A spinning cup melts sugar at about 200 °C and throws it out as threads at up to 5,000 rpm; this part closes the cup from above. The cup's rim runs from 82 to 100 mm in diameter and has 24 M4 threads on a 91 mm circle, with a groove 0.2 mm deep between each pair, through which the threads leave. Under the centre hangs a deflector, held by one M5 screw: its hub is 18 mm across, and its 50 mm disc lies 4 mm below. The conveying air that arrives with the sugar must get out above that disc. A fixed induction coil heats the cup and should heat this part too. Sugar and rinse water touch it. We make 300 a year.

Induction works best in a magnetic metal and sugar needs a stainless one, so the lid is 430. It is turned, parted off and faced to 4 mm, then drilled on the mill.

The exit slots are only 0.2 mm high, so the lid must lie flat on every land. With 24 screws the pitch is 91 × π / 24 = 11.9 mm, and each groove has a screw on both sides. The holes are 4.2 mm, and these close holes also centre the lid.

Six 7 mm vents on a 32 mm circle let the air out. They lie between the hub and the disc's edge, so air has to turn back over the disc while sugar flies on to the wall. The centre hole is 5.5 mm. Spinning stresses the lid by only about 4 MPa.

CAD program (build123d, mm):

```python
"""Head lid."""

import math
from build123d import *

CUT = Mode.SUBTRACT
UP = (0, 0, 1)


def polar(radius, angle):
    return radius * math.cos(math.radians(angle)), radius * math.sin(math.radians(angle))


def circle(diameter, count, z=0, start=0):
    return [(*polar(diameter / 2, start + 360 * k / count), z) for k in range(count)]


def facing(way, points):
    """Seats at the points, with their z along way: a screw's head lies on that side."""
    return [Plane(p, z_dir=way).location for p in points]


def moved(seats, z):
    return [s * Pos(0, 0, z) for s in seats]


CLEAR = {3: 3.4, 4: 4.5, 5: 5.5, 6: 6.6, 8: 9}
CUP = (100, 22)
LID_T = 4
LID_PCD = 91
LID_SCREWS = 24
LID_VENTS = (32, 7)
LID_HOLE = 4.2
LID_SEATS = facing(UP, circle(LID_PCD, LID_SCREWS, LID_T))


def corner_points(corners):
    """Where each corner's rounding begins, its middle and its end. A corner is (x, y), (x, y, radius) or (x, y, -chamfer)."""
    result = []
    for k, corner in enumerate(corners):
        p, r = Vector(*corner[:2]), corner[2] if len(corner) > 2 else 0
        if not r:
            result.append((p, None, p))
            continue
        a, b = ((Vector(*corners[(k + s) % len(corners)][:2]) - p).normalized() for s in (-1, 1))
        half = math.radians(a.get_angle(b)) / 2
        back = r / math.tan(half) if r > 0 else -r
        result.append((p + a * back, p + (a + b).normalized() * r * (1 / math.sin(half) - 1) if r > 0 else None, p + b * back))
    return result


def outline(corners):
    """The face inside the corners."""
    points, edges = corner_points(corners), []
    for (start, mid, end), following in zip(points, points[1:] + points[:1]):
        if (end - start).length > 1e-6:
            edges.append(Edge.make_three_point_arc(start, mid, end) if mid is not None else Edge.make_line(start, end))
        if (following[0] - end).length > 1e-6:
            edges.append(Edge.make_line(end, following[0]))
    return Face(Wire(edges))


def turned(profile, mode=Mode.ADD):
    """Revolves (radius, z) corners about z."""
    revolve(Plane.XZ * outline(profile), Axis.Z, mode=mode)


def holes(seats, d, depth=8, above=3, mode=CUT):
    with Locations(*moved(seats, -depth)):
        Cylinder(d / 2, depth + above, align=(Align.CENTER, Align.CENTER, Align.MIN), mode=mode)


VENT_SEATS = facing(UP, circle(LID_VENTS[0], 6, LID_T))

with BuildPart() as p:
    turned([(CLEAR[5] / 2, 0), (CUP[0] / 2, 0), (CUP[0] / 2, LID_T, -0.3), (CLEAR[5] / 2, LID_T)])
    holes(LID_SEATS, LID_HOLE)
    holes(VENT_SEATS, LID_VENTS[1])

result = p.part
```
